A rocker on a pallet truck swings beside a 12.7 mm thick frame plate, and a polyurethane sleeve in a round window of the rocker limits that swing. This part carries the sleeve, which is 24 mm long with a 16 mm bore and 26 mm outside. From the frame plate's outer face, the rocker plate begins 29.3 mm out and is 19 mm thick; the sleeve must span it. If the drive wheel hangs over a hole, the rocker presses the sleeve sideways with up to 5.2 kN. The sleeve wears and has to come off from outside. The yearly need is 400.

A stepped pin, turned from S355 bar so that it welds to the frame plate. The body is 24 mm thick and 36 long. It starts 3 mm inside the plate's inner face, which leaves room for a weld there; a second weld goes round it on the outer face. It ends 3 mm short of the rocker, and its shoulder locates the sleeve so that it covers the rocker's full thickness.

The nose is 16 mm, to suit the sleeve. Two sections count at 5.2 kN:

- at the shoulder, 12.5 mm from the rocker's middle: 65 N m / 402 mm³ = 162 MPa
- at the frame plate, 38.8 mm away: 202 N m / 1,357 mm³ = 149 MPa

Both are under half of yield, so neither diameter is wasted. A groove for a standard 16 mm circlip outside the sleeve lets it come off outward.

The part in build123d (millimetres):

```python
"""Buffer post. Its z runs outward from its inner end, which lies 9.7 mm behind the frame plate's outer face."""

from build123d import *

CUT = Mode.SUBTRACT
LEAD_IN = 0.5
BUFFER_L = 24
BUFFER_POST_D = 24
BUFFER_POST_L = 36
PIN_D = 16
PIN_END = 3.3
GROOVE_D, GROOVE_W = 15.2, 1.1  # DIN 471, 16 x 1


def outline(points):
    """A polygon; a third number rounds that corner."""
    with BuildSketch() as shape:
        with BuildLine():
            Polyline(*[p[:2] for p in points], close=True)
        make_face()
        for x, y, radius in (p for p in points if len(p) == 3):
            fillet(shape.vertices().sort_by_distance((x, y, 0))[0], radius)
    face = shape.face()
    return face if face.normal_at().Z > 0 else -face


def turned(profile, mode=Mode.ADD):
    """Revolves a profile of (radius, z) about z."""
    revolve(Plane.XZ * outline(profile), Axis.Z, mode=mode)


def circlip_groove(z):
    turned([(GROOVE_D / 2, z), (PIN_D, z), (PIN_D, z + GROOVE_W), (GROOVE_D / 2, z + GROOVE_W)], CUT)


r, nose, end = BUFFER_POST_D / 2, PIN_D / 2, BUFFER_POST_L + BUFFER_L + PIN_END
with BuildPart() as post:  # is welded at both faces of the frame plate
    turned([(0, 0), (r - LEAD_IN, 0), (r, LEAD_IN), (r, BUFFER_POST_L), (nose, BUFFER_POST_L), (nose, end - LEAD_IN), (nose - LEAD_IN, end), (0, end)])
    circlip_groove(BUFFER_POST_L + BUFFER_L)

result = post.part
```
